This plate sits in a robot's forearm, between the elbow's barrel and the housing of the roll drive. Datum: roll axis; 0° points to the motor.

- Barrel end 176 mm across, with a flat 56 mm from the axis at 0°; the motor stands beside it. Six M6 screws on a 160 mm circle, at 60, 105, 150, 210, 255 and 300°, clamp plate and housing to it.
- Two 6 mm dowels stand 7 mm out of the barrel on that circle, at 82 and 278°.
- The housing has a 115 mm bore. A 50 mm tube turns in its centre, on a 50 × 62 × 7 seal that this plate holds true to the bore.
- Motor axis 91.4 mm out. The motor slides ±3 mm, and its 49 mm pulley passes through the plate. Two M5 screws, 45 mm either side of that axis, hold it.
- The joint carries 300 N m of tilt.
- 60 a year.

The seal must run true to a bore in another piece, so the plate locates on that bore itself. A spigot 4 mm high and 114.9 mm across enters it. The spigot also adds depth: 8 mm of plate plus 4 mm takes the 7 mm seal and leaves a 5 mm shoulder behind it, with a 56 mm hole for the tube.

Spigot, seal seat and dowel holes are milled in one set-up from 6061 plate, so they agree with each other. One dowel has a round hole. The other has a slot that points toward it, so the pitch may stray a little.

The outline wraps the 176 mm barrel and a 104 mm lobe for the motor. The window is 52 mm wide and 58 mm long, so the pulley passes with 1.5 mm to spare wherever the motor is slid.

The part in OpenSCAD (millimetres):

```openscad
// Roll plate.

$fn = 192;
eps = 0.01;

CLEAR_5 = 5.5;
CLEAR_6 = 6.6;
LEAD = 0.5;  // lead-in chamfer
DOWEL_SLIP = 0.02;
DOWEL_SLOT = 2;
MILLED_FIT = 0.1;

SERVO_60_PILOT = 50;
WAVE_32_BODY = 115;
BARREL_D = 176;
ROLL_PLATE_T = 8;
ROLL_SPIGOT = 4;
ROLL_CIRCLE = 160;
LOBE_D = 104;
LOBE_Y = 90;
J4_TEETH = [48, 84];
J4_BELT = 128;
J4_SLIDE = 3;
LOBE_HOLES = 90;
BELT_PITCH = 3;
ROLL_LINER_D = 50;
ROLL_SEAL = [62, 7];  // the seal that runs on the liner: diameter, depth
PIN_D = 6;

function belt_centres(teeth, first, second) =
    let (step = (first - second) * BELT_PITCH / (2 * PI),
         free = (teeth - (first + second) / 2) * BELT_PITCH)
    (free + sqrt(free ^ 2 - 8 * step ^ 2)) / 4;

function on_circle(d, turn) = d / 2 * [cos(turn), sin(turn)];

J4_CENTRES = belt_centres(J4_BELT, J4_TEETH[0], J4_TEETH[1]);
ROLL_SCREWS = [for (turn = [60, 105, 150, 210, 255, 300]) on_circle(ROLL_CIRCLE, turn)];
LOBE_SCREWS = [for (j = [-1, 1]) [J4_CENTRES, j * LOBE_HOLES / 2]];
ROLL_PINS = [for (turn = [82, 278]) on_circle(ROLL_CIRCLE, turn)];

ROLL_WINDOW = SERVO_60_PILOT + 2;  // the motor's pulley passes through it
top = ROLL_PLATE_T + ROLL_SPIGOT;

module holes(spots, d) {
    for (spot = spots)
        translate(spot) circle(d = d);
}

module slot(centres, d) {
    hull()
        for (i = [-1, 1])
            translate([i * centres / 2, 0]) circle(d = d);
}

// A seat with its lead-in.
module bore(d, depth) {
    rotate_extrude()
        polygon([
            [0, -depth], [d / 2, -depth], [d / 2, -LEAD],
            [d / 2 + LEAD, 0], [d / 2 + LEAD, eps], [0, eps]
        ]);
}

// It clocks; it points toward the dowel or spigot that locates, so that their distance may stray.
module dowel_slot(spot, toward, d) {
    way = toward - spot;
    translate(spot)
        rotate(atan2(way[1], way[0]))
            slot(DOWEL_SLOT, d + DOWEL_SLIP);
}

// A hole that locates, and a slot toward it that clocks.
module dowel_holes(spots, d) {
    holes([spots[0]], d + DOWEL_SLIP);
    dowel_slot(spots[1], spots[0], d);
}

// Round the barrel, with a lobe for the J4 motor's pulley.
module roll_outline() {
    hull() {
        circle(d = BARREL_D);
        translate([LOBE_Y, 0]) circle(d = LOBE_D);
    }
}

// It enters the housing's bore, and so centres the seal.
module spigot() {
    r = (WAVE_32_BODY - MILLED_FIT) / 2;
    rotate_extrude()
        polygon([[0, ROLL_PLATE_T - 1], [r, ROLL_PLATE_T - 1], [r, top - LEAD], [r - LEAD, top], [0, top]]);
}

difference() {
    union() {
        linear_extrude(ROLL_PLATE_T)
            difference() {
                roll_outline();
                dowel_holes(ROLL_PINS, PIN_D);
                translate([J4_CENTRES, 0]) slot(2 * J4_SLIDE, ROLL_WINDOW);
                holes(ROLL_SCREWS, CLEAR_6);
                holes(LOBE_SCREWS, CLEAR_5);
            }
        spigot();
    }
    translate([0, 0, -eps]) cylinder(d = ROLL_LINER_D + 6, h = top + 2 * eps);
    translate([0, 0, top]) bore(ROLL_SEAL[0], ROLL_SEAL[1]);
}
```
